A flat-packed toy robot, 10,000 a year, needs one shell for chest, leg fronts, outer walls and shoulders, which a child closes without glue and which lies flat within 340 × 310 mm. Measured in mm from the centre line, the chest's face and the table, it meets: a back whose inner face is at 39, with 10 mm hooks 49.5 out at heights 44, 120 and 178 that slide up 5; feet with 38.7 × 40.2 openings, 36.75 out, sole at 1 and top's underside at 36; arms 26 × 33, entering from the front 69.3 out at 227; and on top, at 245, a 72 wide head with 11 mm locks 12.5 and 27.5 back, a board carrier with 6 mm hooks 17 out, 10.5 and 27 back, and a figure with 6 mm hook and tab 72.5 and 51.5 to one side, 16.5 back. Legs stand 35 apart up to 92; cables with 9 mm ends pass to neck and arms, and a plug presses down with 35 N near the face.

Everything hangs on this shell, so it is one blank of 1 mm card, cut and creased by a steel-rule die. Flat, it measures about 306 × 281 mm.

The chest stays flat. The side walls fold back from it and end in 11 mm lips, slotted for the back's hooks. The shoulder's top folds back from the chest too, so the plug's 35 N comes down close to the upright chest panel.

The shoulder's ends fold down and the armpits fold in, each with a hook that goes through the side wall. This closes the shoulder without glue and leaves a socket 28 × 34 mm, open in front for the arm.

On each leg's inner edge a 4 mm prong carries a barb that reaches 0.8 mm under the foot's top, with 0.1 mm of play. Bending it costs 1.5 × 4 × 0.8/28² = 0.6% strain.

Holes of 9.5 mm pass the cable ends at neck and arms.

The model, in CadQuery:

```python
"""Body. Chest and legs, with the side walls and the shoulder bar folded from them."""

import math

import cadquery as cq

T = 1
CREASE_R = T  # inside a fold
FOLD = CREASE_R + T  # outside a fold
PLAY = 0.3  # between two sheets that slide past each other
TIGHT = 0.1  # where a lock seats
SLOT_W = T + 0.6
RELIEF = 3  # the narrowest waste beside a tab or prong
HOOK, SMALL_HOOK = 10, 6  # necks of the hooks, which pass their slots freely and are then slid home
HOOK_H, SLIDE, HOOK_LEAD = 5, 5, 1.5  # a hook's depth, its slide and its lead-in
PRONG_W = 4
FORK = 2 * PRONG_W + RELIEF  # two prongs that are barbed outward
CATCH, BARB_L = 0.8, 5  # how far a barb stands past its slot, and half its lead-in
LIP = 11  # slotted lips behind the back
TAB_INSET = 6  # from a sheet's edge to its folded hooks
TUCK_R = 5
LEAD_HOLE = 9.5  # passes a clip in its boot
BODY_W, BODY_D = 112, 40
SHOULDER_Z, SHOULDER_H, SPAN = 245, 36, 170
CROTCH_Z, LEG_GAP = 92, 35
ARMPIT_Z = SHOULDER_Z - SHOULDER_H
BACK_Y = BODY_D - T
SIDE_TOP = SHOULDER_Z - 4
SIDE_HOOKS = (44, 120, 178)  # heights of the back's hooks
NECK_HOLE = (25.6, 12)  # x, y of the leads' way into the torso
NECK_FORKS, CRADLE_HOOKS = (12.5, 27.5), (10.5, 27)  # y of the head's and the cradle's locks
ARM_HOLE_Y = 28  # the hand leads' way into the torso
FOOT_H = 37
ANKLE_PRONG_L = 28
ARM_Z = SHOULDER_Z - SHOULDER_H / 2
HEAD_W = 72
CRADLE_W = 35
ALIEN_X, ALIEN_Y = -64.5, 17
ALIEN_HOOK = -8
ALIEN_TAB = 13
X, Y, Z = cq.Vector(1, 0, 0), cq.Vector(0, 1, 0), cq.Vector(0, 0, 1)


def at_x(x):
    """Sketch plane with y, z; it extrudes toward +x."""
    return cq.Workplane("YZ", origin=(x, 0, 0))


def at_y(y):
    """Sketch plane with x, z; it extrudes toward the front."""
    return cq.Workplane("XZ", origin=(0, y, 0))


def at_z(z):
    """Sketch plane with x, y; it extrudes upward."""
    return cq.Workplane("XY", origin=(0, 0, z))


def panel(plane, u0, u1, v0, v1):
    """A rectangular sheet between its edges."""
    return plane.moveTo((u0 + u1) / 2, (v0 + v1) / 2).rect(u1 - u0, v1 - v0).extrude(T)


def outline(plane, *corners):
    """A straight-edged sheet."""
    return plane.polyline(corners).close().extrude(T)


def lead_hole(plane, u, v):
    """The hole for a lead."""
    return plane.moveTo(u, v).circle(LEAD_HOLE / 2).extrude(T)


def turned(plane, u, v, angle):
    """The same plane, with its origin at u, v and its axes turned by that angle."""
    return plane.transformed(rotate=(0, 0, angle), offset=(u, v, 0))


def hook(plane, u, v, toward, nose, neck=HOOK, throat=T + TIGHT):
    """A hook with its root at u, v, standing out toward that angle; its nose points to the left (1) or right (-1), behind a sheet that fills its throat."""
    heel, toe, top = -neck / 2, neck / 2 + SLIDE - PLAY, throat + HOOK_H
    corners = [(0, heel), (top - HOOK_LEAD, heel), (top, heel + HOOK_LEAD), (top, toe - HOOK_LEAD), (top - HOOK_LEAD, toe),
               (throat + T, toe), (throat, toe - HOOK_LEAD), (throat, neck / 2), (0, neck / 2)]
    return outline(turned(plane, u, v, toward), *[(a, nose * b) for a, b in corners])


def hook_slot(plane, u, v, nose, neck=HOOK, wide=SLOT_W):
    """The slot for a hook whose nose points toward that angle; the neck seats on its end."""
    return panel(turned(plane, u, v, nose), -neck / 2 - SLIDE - PLAY, neck / 2, -wide / 2, wide / 2)


def lock_slot(plane, u, v, along, neck=FORK, wide=SLOT_W):
    """The slot for a fork or a plain tab, lying at that angle."""
    return panel(turned(plane, u, v, along), -neck / 2 - TIGHT, neck / 2 + TIGHT, -wide / 2, wide / 2)


def ankle_barb(plane, x, out):
    """The barb on a leg's edge that catches under the top of the foot."""
    z = FOOT_H - T - TIGHT
    return outline(plane, (x, z), (x + out * (TIGHT + CATCH), z), (x, z - 2 * BARB_L))


def ankle_room(plane, x, out):
    """The cut that leaves this barb on a prong, inside the foot."""
    z, inner, far = FOOT_H - T - TIGHT, x - out * PRONG_W, x - out * (PRONG_W + RELIEF)
    return outline(plane, (x, z), (inner, z), (inner, z - ANKLE_PRONG_L), (far, z - ANKLE_PRONG_L), (far, FOOT_H), (x, FOOT_H))


def crease(corner, length, one, other):
    """A square fold. corner: the middle of its outer edge, as if it were sharp; one, other: the ways in which the two panels leave it."""
    plane = cq.Plane(cq.Vector(*corner) + (one + other) * FOLD, one * -1, one.cross(other))
    diagonal = math.sqrt(0.5)
    return (
        cq.Workplane(plane)
        .moveTo(CREASE_R, 0)
        .lineTo(FOLD, 0)
        .threePointArc((FOLD * diagonal, FOLD * diagonal), (0, FOLD))
        .lineTo(0, CREASE_R)
        .threePointArc((CREASE_R * diagonal, CREASE_R * diagonal), (CREASE_R, 0))
        .close()
        .extrude(length / 2, both=True)
    )


side, end, top = BODY_W / 2, SPAN / 2, SHOULDER_Z
wall_mid, wall_h = (T + SIDE_TOP) / 2, SIDE_TOP - T

# chest and leg
plane = at_y(T)
chest = (
    panel(plane, 0, side - FOLD, T, top - FOLD)
    .cut(panel(plane, 0, LEG_GAP / 2, 0, CROTCH_Z))
    .cut(ankle_room(plane, LEG_GAP / 2, -1))
    .union(ankle_barb(plane, LEG_GAP / 2, -1))
)

# side wall, which runs on up beside the arm's socket
plane = at_x(side - T)
wall = (
    panel(plane, FOLD, BACK_Y - FOLD, T, SIDE_TOP)
    .cut(hook_slot(plane, BACK_Y / 2 - TIGHT, ARMPIT_Z + T / 2, 180))
    .cut(lead_hole(plane, ARM_HOLE_Y, ARM_Z - (FORK + RELIEF) / 2))
)

# lip for the back's hooks
plane = at_y(BACK_Y)
lip = panel(plane, side - LIP, side - FOLD, T, SIDE_TOP).edges("|Y and <X").fillet(TUCK_R)
for z in SIDE_HOOKS:
    lip = lip.cut(hook_slot(plane, side - TAB_INSET - T + TIGHT, z, 90, wide=FOLD))

# top of the shoulder
plane = at_z(top - T)
shoulder = panel(plane, 0, end - FOLD, FOLD, BACK_Y).union(panel(plane, side + T, end - FOLD, 0, FOLD))
for y in NECK_FORKS:
    shoulder = shoulder.cut(lock_slot(plane, HEAD_W / 2 - T - PLAY / 2, y, 90, wide=SLOT_W + T + PLAY))
for y in CRADLE_HOOKS:
    shoulder = shoulder.cut(hook_slot(plane, (CRADLE_W - T) / 2, y, -90, SMALL_HOOK))
shoulder = shoulder.cut(lead_hole(plane, *NECK_HOLE))

# end of the shoulder
shoulder_end = panel(at_x(end - T), 0, BACK_Y, ARMPIT_Z + FOLD, top - FOLD)

# armpit: skewed rearward to hook into the side wall, then kept square by the back
plane = at_z(ARMPIT_Z)
armpit = panel(plane, side + TIGHT, end - FOLD, 0, BACK_Y).union(
    hook(plane, side + TIGHT, BACK_Y / 2, 180, 1, throat=T + 2 * TIGHT)
)

body = (
    chest
    .union(crease((side, 0, wall_mid), wall_h, -X, Y))
    .union(wall)
    .union(crease((side, BACK_Y, wall_mid), wall_h, -Y, -X))
    .union(lip)
    .union(crease(((side - FOLD) / 2, 0, top), side - FOLD, -Z, Y))
    .union(shoulder)
    .union(crease((end, BACK_Y / 2, top), BACK_Y, -X, -Z))
    .union(shoulder_end)
    .union(crease((end, BACK_Y / 2, ARMPIT_Z), BACK_Y, Z, -X))
    .union(armpit)
    .mirror("YZ", union=True)
)

# the alien's place
for x in (ALIEN_HOOK, ALIEN_TAB):
    body = body.cut(hook_slot(at_z(top - T), ALIEN_X + x, ALIEN_Y - T / 2, 0, SMALL_HOOK))

result = body
```
